Between two side-by-side doors of a nitrogen cabinet stands a post that both doors seal and latch against, and it must come off from the front so that a 1136 mm shelf can pass the 1140 mm opening. The rails above and below are 469 mm apart, and each carries a lug 45 mm wide and 26 mm high, its face 1 mm behind the rails' front plane, with an M4 nut on the centreline 16 mm from the rail; compressible foam seals the joint at each rail. The doors' 12 mm magnetic gaskets land on the front plane from 6.75 to 18.75 mm either side of the centreline, latch cams 20 mm wide reach in to 10 mm from it at mid-height and pull forward on a plane 20 mm behind the front, and boxes 450 mm wide must pass on both sides; we need 900 a year.

The post has to be a steel face for magnets, a catch for two cams, and removable. I fold it from laser-cut 1 mm DC01 as a C section, 50 mm wide and 20 mm deep. Its flat front runs about 4 mm past each gasket, and 545 mm stays open on either side for the boxes.

The rear edges turn in as 7 mm lips, and the cams pull on these. The lips stop 28 mm short of both ends, because they would otherwise strike the lugs when the post goes on from the front.

Its 1 mm sheet lies on the lugs, which brings it flush with the rails. A length of 467 mm leaves 1 mm at each end for the foam. Two M4 screws hold it, and their 8 mm heads fit in the 13.5 mm between the gaskets. The 5.5 mm holes let the post shift 0.75 mm any way before they are tightened.

CAD program (build123d, mm):

```python
"""Centre post. It goes on from the front, and its screws lie between the two doors' gaskets."""

from build123d import *

T = 1
BEND_R, RELIEF = 0.8, 2.5 * T  # inside radius, in thicknesses; from a bend's outer face to the end of its relief
LIP = 20
TIER, RAIL_H, STIFFENER = 545, 76, 7  # the stiffener is the lip of cross rails and posts
POST_W = 50
POST_GAP = 1
LUG_H = 26
LUG_SCREW = 16
POST_H = TIER - RAIL_H - 2 * POST_GAP
CLEAR_M5 = 5.5


def section(*points, t=T, bend=BEND_R):
    """Folded sheet seen end-on. The points follow one face, and the metal lies to their left."""
    points = [Vector(p) for p in points]
    left = [Vector(0, 0, 1).cross(b - a).normalized() for a, b in zip(points, points[1:])]
    middle = [p + (a + b) / (1 + a.dot(b)) * t / 2 for p, a, b in zip(points, left[:1] + left, left + left[-1:])]
    with BuildSketch() as profile:
        with BuildLine():
            FilletPolyline(*middle, radius=(bend + 0.5) * t)
        trace(line_width=t)
    return profile.sketch


def channel(w, h, lip=0, t=T):
    """A U, or with lips a C, standing on its back."""
    points = [(-w / 2, h), (-w / 2, 0), (w / 2, 0), (w / 2, h)]
    return section((lip - w / 2, h), *points, (w / 2 - lip, h), t=t) if lip else section(*points, t=t)


with BuildPart() as post:
    with BuildSketch():
        add(channel(POST_W, LIP - RELIEF), rotation=180)
    extrude(amount=POST_H / 2, both=True)
    with BuildSketch():  # the lips stop short of the lugs
        add(channel(POST_W, LIP, STIFFENER), rotation=180)
    extrude(amount=POST_H / 2 - LUG_H - 2, both=True)
    with BuildSketch(Plane.XZ), GridLocations(0, TIER - RAIL_H - 2 * LUG_SCREW, 1, 2):
        Circle(CLEAR_M5 / 2)
    extrude(amount=T, mode=Mode.SUBTRACT)

result = post.part
```
